This piece ties the two front posts of an oval table under its drawer, and the drawer closes against it. Sixty a year.

The table's centre is the datum, with x along its length and y to the back, in mm. The posts are 40 square. Their inner faces run from (±138, -168) to (±172, -147), and each post lies outward of its face. The posts are pushed on along lines at 32 degrees to x.

When shut, the drawer front's inner face is an arc of radius 310.7 about (0, 89.6). Keep 25 free behind its middle for fingers. The drawer sides, at x = ±126 to ±135, run 12 above the aprons' lower edge, and nothing may show below that edge. Two runners, 12 thick and 24 wide from x = ±122 to ±146, arrive from behind and need support, flush on top. The open drawer presses down with about 40 N.

The 12 mm between the running level and the aprons' lower edge sets the thickness. I rout the rail from a planed cherry strip, 360 x 64 mm overall, and wax it where the drawer runs.

The front edge is straight at y = -192, which leaves 29 mm for fingers at the middle. Toward the posts it turns into two short bowed corners that follow the drawer front's inner face. They stop the drawer at both ends, so it closes square.

Each end fits round the inner corner of its post. An 8 mm round relief there clears the post's sharp edge, which a cutter could not match.

Two 6 mm dowel holes an end, 16 mm deep, lie along the 32 degree line, so the post can slide on. They leave 3 mm of wood above and below. Half-depth laps, 6 mm deep and 12 mm long, take the runners flush with the top.

The part in CadQuery (millimetres):

```python
"""Lower rail. Its bowed corners stop the drawer as it shuts."""

from math import cos, hypot, radians, sin, tan
import cadquery as cq

LEG_ANGLE, END_CENTRE = 58, 56
SIDE_CENTRE = END_CENTRE * tan(radians(LEG_ANGLE))
SIDE_EXTRA = hypot(END_CENTRE, SIDE_CENTRE)
GLUE = 0.1
APRON_R, APRON_T = 225, 20
POST_IN = 186
POST_W = 40
RAIL_T, RAIL_IN, RAIL_OUT, RAIL_END, RELIEF = 12, 128, 192, 180, 8  # the rail leaves 29 for the fingers behind the drawer front
LAP_L, LAP_R = 12, 4
RUNNER_X = 122
RUNNER_W = 24
DOWEL_D = 6
DOWEL_DEPTH = 16
RAIL_DOWELS = (-7.5, 5)
LEG = cq.Plane(
    origin=(END_CENTRE, 0, 0),
    xDir=(cos(radians(LEG_ANGLE)), -sin(radians(LEG_ANGLE)), 0),
    normal=(0, 0, 1),
)


def oval(radius):
    x, y = END_CENTRE + radius * cos(radians(LEG_ANGLE)), radius * sin(radians(LEG_ANGLE))
    end, side = END_CENTRE + radius, radius + SIDE_EXTRA - SIDE_CENTRE
    return (
        cq.Workplane("XY")
        .moveTo(x, y)
        .threePointArc((end, 0), (x, -y))
        .threePointArc((0, -side), (-x, -y))
        .threePointArc((-end, 0), (-x, y))
        .threePointArc((0, side), (x, y))
        .close()
    )


def bore(planes, d, depth):
    """Flat-bottomed holes along each plane's normal, open toward its back."""
    holes = cq.Workplane("XY")
    for plane in planes:
        holes = holes.add(cq.Workplane(plane).workplane(offset=-d).circle(d / 2).extrude(depth + d))
    return holes.combine()


def dowel_planes(level):
    """Middles of the dowels at the right post's inner face. They lie along the line on which the post is pushed on."""
    angle = radians(LEG_ANGLE - 90)
    inward = (-cos(angle), -sin(angle), 0)
    return [
        cq.Plane(origin=LEG.toWorldCoords((POST_IN, y, level)), xDir=(0, 0, 1), normal=inward)
        for y in RAIL_DOWELS
    ]


def rail_dowels():
    """The dowel holes of a rail that lies at the front with its underside at z = 0."""
    return bore(dowel_planes(RAIL_T / 2), DOWEL_D, DOWEL_DEPTH).mirror("YZ", union=True)


blank = cq.Workplane("XY", origin=(0, -RAIL_OUT, 0)).box(
    2 * RAIL_END, RAIL_OUT - RAIL_IN, RAIL_T, centered=(True, False, False)
)

post = (
    cq.Workplane(LEG)
    .center(POST_IN, -POST_W / 2)
    .rect(POST_W, 2 * POST_W, centered=False)
    .extrude(RAIL_T)
    .union(cq.Workplane(LEG).center(POST_IN, -POST_W / 2).circle(RELIEF / 2).extrude(RAIL_T))
)

lap_x = RUNNER_X + RUNNER_W / 2
laps = (
    cq.Workplane("XY", origin=(0, 0, RAIL_T / 2))
    .pushPoints([(lap_x, 0), (-lap_x, 0)])
    .rect(RUNNER_W + 2 * GLUE, 2 * (RAIL_IN + LAP_L + GLUE))
    .extrude(RAIL_T / 2)
    .edges("|Z")
    .fillet(LAP_R)
)

result = (
    oval(APRON_R - APRON_T - GLUE)
    .extrude(RAIL_T)
    .intersect(blank)
    .cut(post)
    .cut(post.mirror("YZ"))
    .cut(laps)
    .cut(rail_dowels())
)
```
